- Seals the joint between an instrument's steel rear panel and the plastic housing round it against dust and dripping water (IP51).
- Datum: top of the base plate, on the panel's centre line, mm.
- Panel: flat, 132 wide, top edge at 86.
- Housing window in front of it: 118 wide at the foot, 107 at the top, upper edge at 79. Connectors fill the window, so nothing may show in it.
- Gap between panel and housing wall: 1.5 at the foot, growing to 2.4 at the top, because the wall is drafted.
- The base plate closes the bottom.
- In assembly the housing is pushed straight toward the panel over the last 4 mm, by hand.
- 5 to 40 °C; 1,500 a year.

The base plate already closes the foot, so an arch is enough: two legs standing on the plate and a bar across the top.

The gap is uneven, which decides the thickness. Foam 3 mm thick is squeezed by half at the foot and still by a fifth at the top. Closed cells keep water from wicking through.

The band is 5.5 mm wide. Its inner edges stand at 59.5 mm from the centre, half a millimetre outside the window at its widest, and its top bar starts half a millimetre above the opening. The outer edges end 1 mm inside the panel's, which leaves room for placing it by hand.

Self-adhesive foam goes on the panel before the housing arrives. The housing then meets it squarely and doesn't drag it aside. A steel-rule die cuts the arch in one stroke.

CAD program (OpenSCAD, mm):

```openscad
// Panel gasket, drawn lying flat. X = 0 is the panel's centre line; Y is the height above the bench, which lies 9 mm below the top of the base plate.

$fn = 96;

foot_h = 5;
base_t = 4;
floor_z = foot_h + base_t;
rear_window = [118, 88];
panel_gasket_t = 3;
panel_gasket_w = 5.5;
eps = 0.01;


// A panel from bottom to top, x to each side of the centre line, with its top corners rounded.
module round_topped(x, bottom, top, r) {
    hull() {
        translate([-x, bottom])
            square([2 * x, top - r - bottom]);
        for (side = [-1, 1])
            translate([side * (x - r), top - r])
                circle(r);
    }
}


// An arch round the rear window, whose legs stand on the base plate.
module panel_gasket_outline() {
    x = rear_window[0] / 2 + 0.5;
    top = rear_window[1] + 0.5;
    w = panel_gasket_w;
    difference() {
        round_topped(x + w, floor_z, top + w, 3);
        round_topped(x, floor_z - eps, top, 1);
    }
}


// self-adhesive, drawn free
linear_extrude(panel_gasket_t)
    panel_gasket_outline();
```
